On a walking exoskeleton, each hip drive hangs on a slide that moves 48 mm sideways on two parallel rods, 58 mm apart. This is the rod; 400 are needed a year. One end sits 45 mm deep in a 20 mm bore of the slide, whose inner face travels from 118 to 166 mm from the machine's midline. The rod runs in two bushes of 20.02 mm bore, at 57 to 72 and 103 to 118 mm from the midline. A 4 mm cross pin must meet a wall face at 55 mm when the slide is fully out. The opposite rod shares the same line, so neither may cross the midline. The hip's 102 N m puts 1.76 kN across each rod.

With the slide fully out, 48 mm of rod stands free between slide and bush. Taken as a plain cantilever, 1.76 kN x 48 mm on a 653 mm³ section gives 129 MPa, which 7075-T6 carries easily.

I use tube with a 12.7 mm bore: it saves 40 % of a solid rod's weight and costs 16 % of its stiffness. The outside is ground to 19.91 mm and hard anodised against wear. The coat is 0.05 mm thick and half of it grows outward, which brings the rod to 19.96 mm, for 0.06 mm of play in the bushes.

The length is 162.5 mm, which ends 0.5 mm short of the midline with the slide fully in. The pin hole lies 158 mm from the end that is bonded into the slide, so the pin's flank reaches the wall exactly at full travel. Both ends have a 1 mm chamfer to enter bores and bushes.

The part in CadQuery (millimetres):

```python
"""Guide rod. Z = 0 is the end that is bonded into the slide; Z runs toward the machine's midline."""

import cadquery as cq

ROD_BORE = 12.7
GUIDE_D = 20
GUIDE_ROD_L = 162.5
GUIDE_PIN = 158

d = GUIDE_D - 0.04

rod = (
    cq.Workplane("XY")
    .circle(d / 2)
    .circle(ROD_BORE / 2)
    .extrude(GUIDE_ROD_L)
    .faces("<Z or >Z")
    .edges(cq.selectors.RadiusNthSelector(1))
    .chamfer(1)
)

pin_hole = cq.Workplane("YZ", origin=(0, 0, GUIDE_PIN)).circle(4 / 2).extrude(d, both=True)

result = rod.cut(pin_hole)
```
